We need the housing of a small brushed motor, 100,000 a year, 12 mm over its curved sides and 10 mm over its flats. Heights count from its front face. That face is screwed to a gearbox plate by two M1.4 screws 8.2 mm apart and centred by a 4.05 mm hole, 0.8 mm deep. A bronze bush, 3.02 mm across and 1.5 mm long, sits on the axis with its front end 0.8 mm ahead of the face. Two arc magnets of 5.47 mm outer radius, flattened to 8.94 mm across to lie between the flats, 7 mm long, start at 2.5 mm; their edges lie 2.73 mm either side of the middle, and the housing has to place them and close their magnetic circuit. A plastic cap closes the rear at 13.9 mm. It has a key 1.55 mm wide and 1.1 mm deep on one flat, and at each curved side a notch 1.8 mm wide with its floor 0.8 mm below the rim. Reaction torque is 2.4 mN m at stall.

The housing has to conduct flux, so it is mild steel, DC01, deep drawn with a 0.5 mm wall and plated. A length of tube would need a separate floor.

The floor is drawn forward into a 4 mm pilot that centres the motor and grips the bush by 0.02 mm. The pilot's foot has a 0.1 mm radius, and the plate's hole leaves only 0.025 mm a side, so a sharp-edged hole holds the face 0.03 mm off the plate. The plate's designer is therefore asked for a 0.1 mm chamfer on the hole's motor side. It opens the hole to 4.05 + 2 x 0.1 = 4.25 mm at the face, where the radius ends at 4.2 mm, so the face lies flat on the plate. A bare 0.5 mm floor gives an M1.4 thread under two pitches, so metal round each screw hole is drawn inward to 0.8 mm, which gives 0.8 / 0.3 = 2.7 pitches. The screws carry little: 2.4 mN m / 8.2 mm = 0.3 N each.

Two ribs pressed 0.3 mm into each flat stand between the magnets' edges, and a small ramp in each curved side stops their ends at 2.5 mm. They are formed on a mandrel while the can is empty. A 1.7 mm notch in the rim clocks the cap. Two 1.2 mm wide places on the rim are staked inward over the cap's notches, so no fasteners are needed.

CAD program (CadQuery, mm):

```python
"""Can. Ribs and magnet stops are beaded into the empty can on a mandrel; the two rim tabs are staked over the cap."""

import math

import cadquery as cq

BODY_W = 12
BODY_T = 10
SCREW_THREAD = 1.4  # JIS B 1111 miniature pan head
MOTOR_SCREWS = [(4.1, 0), (-4.1, 0)]
MOTOR_L = 15
CAP_T = 1.1
CAN_L = MOTOR_L - CAP_T
CAN_WALL = 0.5
CAN_CORNER_R = 1.2
CAN_EDGE_R = 0.9
PILOT_D = 4
PILOT_H = 0.8
PILOT_R = 0.1  # needs a 0.1 chamfer on the plate's hole
COLLAR_D = 1.8  # extruded inward from the metal of each screw hole
COLLAR_H = 0.8  # with the floor
RIB_X = 2.2
RIB_FROM = 3.8
RIB_L = 5.8
RIB_W = 0.8
RIB_DEPTH = 0.3
RIB_INSIDE_W = 1.0
DIMPLE_W = 1.2
DIMPLE_L = 0.8
DIMPLE_DEPTH = 0.3
KEY_NOTCH_W = 1.7
KEY_NOTCH_L = 1.6
KEY_NOTCH_R = 0.3
STAKE_W = 1.2
STAKE_L = 0.8
STAKE_IN = 0.5
MAGNET_H = 2.5


def can_body(inset, length):
    """The N20 section, 12 over the curves and 10 over the flats, from the floor to the rim."""
    r, y = BODY_W / 2 - inset, BODY_T / 2 - inset
    x = math.sqrt(r**2 - y**2)
    return (
        cq.Workplane("XY", origin=(0, 0, inset))
        .moveTo(-x, -y)
        .lineTo(x, -y)
        .threePointArc((r, 0), (x, y))
        .lineTo(-x, y)
        .threePointArc((-r, 0), (-x, -y))
        .close()
        .extrude(length - inset)
        .edges("|Z")
        .fillet(max(CAN_CORNER_R - inset, 0.3))
    )


def drawn_cup(inset, length):
    """The can's outer (inset 0) or inner (inset CAN_WALL) body, with the pilot drawn out of its floor."""
    pilot = cq.Workplane("XY", origin=(0, 0, -PILOT_H)).circle(PILOT_D / 2 - inset).extrude(PILOT_H + inset)
    return (
        can_body(inset, length)
        .edges("<Z")
        .fillet(CAN_EDGE_R - inset)
        .union(pilot)
        .edges(cq.selectors.NearestToPointSelector((0, 0, inset)))
        .fillet(PILOT_R + inset)
    )


def wedge(points, width):
    """A triangle in the XZ plane, thickened evenly to both sides."""
    return cq.Workplane("XZ").polyline(points).close().extrude(width / 2, both=True)


def beads(side, face, width):
    """The pair of ribs on one flat, sunk inward from y = side * face."""
    plane = cq.Plane(origin=(0, side * face, RIB_FROM + RIB_L / 2), xDir=(0, 0, 1), normal=(0, -side, 0))
    return (
        cq.Workplane(plane)
        .rarray(1, 2 * RIB_X, 1, 2)
        .slot2D(RIB_L + width - RIB_W, width)
        .extrude(RIB_DEPTH)
        .faces("<Y" if side > 0 else ">Y")
        .edges()
        .fillet(RIB_DEPTH - 0.02)
    )


beaded = True
staked = True

outer, inner, flat = BODY_W / 2, BODY_W / 2 - CAN_WALL, BODY_T / 2

collars = cq.Workplane("XY").pushPoints(MOTOR_SCREWS).circle(COLLAR_D / 2).extrude(COLLAR_H)
threads = cq.Workplane("XY").pushPoints(MOTOR_SCREWS).circle(SCREW_THREAD / 2).extrude(COLLAR_H)
key_notch = (
    cq.Workplane("XY")
    .box(KEY_NOTCH_W, BODY_T, 2 * KEY_NOTCH_L, centered=(True, False, True))
    .edges("|Y")
    .fillet(KEY_NOTCH_R)
    .translate((0, 0, CAN_L))
)

can = drawn_cup(0, CAN_L).cut(drawn_cup(CAN_WALL, CAN_L)).union(collars).cut(threads).cut(key_notch)

for side in (1, -1):
    if beaded:
        can = can.union(beads(side, flat - CAN_WALL, RIB_INSIDE_W)).cut(beads(side, flat, RIB_W))
        # A ramp that the magnet's end stands on.
        ramp = [
            (side * (inner + 0.1), MAGNET_H - 1.3 * DIMPLE_L),
            (side * (inner + 0.1), MAGNET_H),
            (side * (inner - DIMPLE_DEPTH), MAGNET_H),
        ]
        dimple = [
            (side * outer, MAGNET_H - 0.1 - DIMPLE_L),
            (side * outer, MAGNET_H - 0.1),
            (side * (outer - DIMPLE_DEPTH), MAGNET_H - 0.1),
        ]
        can = can.union(wedge(ramp, DIMPLE_W)).cut(wedge(dimple, DIMPLE_W))
    if staked:
        # The rim leans into the cap's notch.
        tab = [
            (side * inner, CAN_L - STAKE_L),
            (side * (inner + 0.1), CAN_L),
            (side * (inner - STAKE_IN), CAN_L),
        ]
        dent = [
            (side * outer, CAN_L - STAKE_L),
            (side * outer, CAN_L),
            (side * (outer - STAKE_IN + 0.1), CAN_L),
        ]
        can = can.union(wedge(tab, STAKE_W)).cut(wedge(dent, STAKE_W))

result = can
```
